A mower's battery has seven columns of three 18 × 65 mm lithium-ion cells. At each end of the pack, the three cells of the last column must be gathered into one pole, and a lead soldered to it. That is this part: two per pack, 30,000 a year.

Datum is the middle cell's axis, on the cell's end face. The other two cells lie 19.6 mm above and below. At one pole the part meets flat can bottoms, at the other raised buttons 6.6 mm across. The steel cans are resistance-welded. The next column's link, at another voltage, begins 15.6 mm to the side.

The lead is 2.4 mm thick over its insulation and arrives from above. Soldering should stay clear of the cells' centres, where the welds are. The pole carries up to 8 A, shared by the three cells. The pack sits in a dry housing.

Resistance welding decides the material. Thin steel heats at the weld, where copper would carry the heat away. DC01 strip of 0.3 mm is stamped, and nickel plating keeps it from rusting and takes solder.

The strip is 8 mm wide, so it covers a 6.6 mm button with 0.7 mm on each side and stays 11.6 mm from the next link. It is 47.2 mm long and reaches 4 mm past the outer cells' centres.

For the lead, a 5 mm wide tab reaches up from the strip's end, with a 2 mm hole 26.1 mm from the datum. Solder heat enters there, 6.5 mm from the nearest cell's centre. At the flat bottoms the tab still lies against the can, so the joint must be made quickly.

At the buttons the strip and its tab hang 1.2 mm over the rims of the cans, which are the other pole. Solder or a strand of the lead that comes through the hole would short the three cells if only air lay between. So before this strip is welded, each of its three button ends gets a self-adhesive ring of fish paper, 17.5 mm outside, with a 7 mm hole and 0.2 mm thick: three per pack. The ring fits round the 6.6 mm button and leaves 1 mm free under the strip. It reaches 8.75 mm from the cell's centre, and the solder hole ends at 7.5 mm, so whatever comes straight through lands on paper. The flat bottoms need no ring, as the can there is the same pole as the strip.

Current grows from cell to cell. Each 19.6 mm stretch has about 1.1 mΩ, so at 2.7 and 5.3 A the two lose 0.04 W together. Steel's higher resistance does no harm here.

The part in build123d (millimetres):

```python
"""End link."""

from math import copysign
from build123d import *

CELL_PITCH = 19.6
LINK_T = 0.3
LINK_CORNER = 0.6
TAB_Y = CELL_PITCH + 6.5
TAB_HOLE = 2  # at the button pole, a ring of fish paper on each cell keeps solder off the can


def rounded(corners, radius=0.0, inset=0.0):
    """A polygon with round corners, drawn in by inset."""
    points = [Vector(*c) for c in corners]
    way = copysign(1, sum(a.cross(b).Z for a, b in zip(points, points[1:] + points[:1])))
    arcs, ends = [], []
    for before, corner, after in zip(points[-1:] + points, points, points[1:] + points[:1]):
        a, b = (corner - before).normalized(), (after - corner).normalized()
        na, nb = (Vector(-v.Y, v.X) * way for v in (a, b))
        side, mitre = copysign(1, a.cross(b).Z * way), (na + nb) / (1 + na.dot(nb))
        centre, r = corner + mitre * side * radius, side * radius - inset
        ends.append((centre - na * r, centre - nb * r) if radius else (corner + mitre * inset,) * 2)
        arcs.append([Edge.make_three_point_arc(ends[-1][0], centre - mitre.normalized() * r, ends[-1][1])] if radius else [])
    return Face(Wire([e for arc, p, q in zip(arcs, ends, ends[1:] + ends[:1]) for e in (*arc, Edge.make_line(p[1], q[0]))]))


def link_outline(columns):
    """A weld strip over that many columns of cells, with a solder tab on top."""
    x, y = (columns - 1) * CELL_PITCH / 2 + 4, CELL_PITCH + 4
    return [(-x, -y), (x, -y), (x, y), (2.5, y), (2.5, y + 5), (-2.5, y + 5), (-2.5, y), (-x, y)]


columns = 1

with BuildPart() as part:
    with BuildSketch():
        add(rounded(link_outline(columns), LINK_CORNER))
        with Locations((0, TAB_Y)):
            Circle(TAB_HOLE / 2, mode=Mode.SUBTRACT)
    extrude(amount=LINK_T, dir=(0, 0, 1))

result = part.part
```
